Tie a sliding door (about 2.1 kg with its fittings) to the carriages on both sides of a cabinet. x is from the cabinet's middle, and forward distances are from the rails' line.

Blocks on the carriages end in faces at x ±180, with M4 threads 17 before and behind the rails. The door offers four screw bosses at x ±136, 16 above and below centre, seats 151 forward, for 3.5 tapping screws. The door's inner corners have a 57 radius about x ±136, 102 forward. A second door passes behind: front face 144 forward, corner radius 42 about the same centres. The arms go through slots 8 wide at x ±181, whose ends allow 56 of height.

Only the right side is driven, with up to 55 N up or down. Indoors; 3,000 a year.

With the drive on one side, the piece must keep the door level. A strip standing on edge is stiff in just that direction, so this is a U of 2 mm DC01, 50 high, laser-cut, bent and zinc-plated. If all 55 N had to reach the far arm, 360 away, the web's bending stress would stay below 30 N/mm², even at the screw holes. The door that it is screwed to stiffens it against twist.

A square corner would run into the door's rounded wall. So each corner is cut off at 45 degrees by 22, with two bends instead of one. It then passes between the two doors with about 3 mm to the outer one and 7 to the inner.

The web lies flat on the bosses, and its screw heads still clear the second door by 2. The height leaves 3 at each end of the slots, and the arms run 7 past their rear screws.

The part in FreeCAD (millimetres):

```python
"""Upper yoke. The front is -y; y = 0 is the cabinet's middle, 76 behind the rails' line, and z = 0 is half the yoke's height."""

import FreeCAD as App
import Part
from FreeCAD import Vector

WALL = 3
SHEET = 2
CLEAR = {3: 3.4, 3.5: 3.9, 4: 4.5, 5: 5.5, 6: 6.6, 8: 9}  # ISO 273 medium
CAB_W = 392
CAB_L = 476
FRAME_X = 150
UPPER_RAIL_Y = -76
GUIDE_H = 10
YOKE_H = 50
YOKE_SCREW = (136, 16)
YOKE_CORNER = 22
UPPER_BOSS = 8
BLOCK_T = 20
BLOCK_HOLES = 34
LOWER_ARM_X = FRAME_X + GUIDE_H
UPPER_ARM_X = LOWER_ARM_X + BLOCK_T
SIDES = (-1, 1)
UP = Vector(0, 0, 1)
FRONT = Vector(0, -1, 0)


def four(x, y):
    return [(a * x, b * y) for a in SIDES for b in SIDES]


def bent(thickness, height, *middle):
    """Bent sheet along its middle line, half its height each way from z = 0; the inside radius is one thickness."""
    points = [Vector(x, y, 0) for x, y in middle]
    normals = [(b - a).normalize().cross(UP) for a, b in zip(points, points[1:])]
    corners = list(zip(normals[:1] + normals, normals + normals[-1:]))
    flank = {s: [p + (m + n) * (s * thickness / 2 / (1 + m.dot(n))) for p, (m, n) in zip(points, corners)] for s in SIDES}
    outline = flank[1] + flank[-1][::-1]
    section = Part.Face(Part.makePolygon(outline + outline[:1]))
    section.translate(UP * (-height / 2))
    sheet = section.extrude(UP * height)
    for s in SIDES:
        for corner, (m, n) in zip(flank[s][1:-1], corners[1:-1]):
            edges = [e for e in sheet.Edges if e.CenterOfMass.distanceToPoint(corner) < 1e-3]
            sheet = sheet.makeFillet(thickness * (2 if s * m.cross(n).z > 0 else 1), edges)
    return sheet


UPPER_WEB_Y = WALL + UPPER_BOSS - CAB_L / 2
BLOCK_SCREW_Y = [UPPER_RAIL_Y + s * BLOCK_HOLES / 2 for s in SIDES]


def both_sides(half):
    return [(-x, y) for x, y in half[::-1]] + half


def upper_arm():
    x, y = UPPER_ARM_X + SHEET / 2, UPPER_WEB_Y + SHEET / 2
    return [(x - YOKE_CORNER, y), (x, y + YOKE_CORNER), (x, BLOCK_SCREW_Y[1] + 7)]


corners = both_sides(upper_arm())
holes = [(y, 0) for y in BLOCK_SCREW_Y]
thread = 4

part = bent(SHEET, YOKE_H, *corners)
web_y = min(y for _, y in corners)
drills = [Part.makeCylinder(CLEAR[thread] / 2, 2 * CAB_W, Vector(-CAB_W, y, z), Vector(1, 0, 0)) for y, z in holes]
drills += [Part.makeCylinder(CLEAR[3.5] / 2, 2 * SHEET, Vector(x, web_y + SHEET, z), FRONT) for x, z in four(*YOKE_SCREW)]

result = part.cut(drills)
Part.show(result)
```
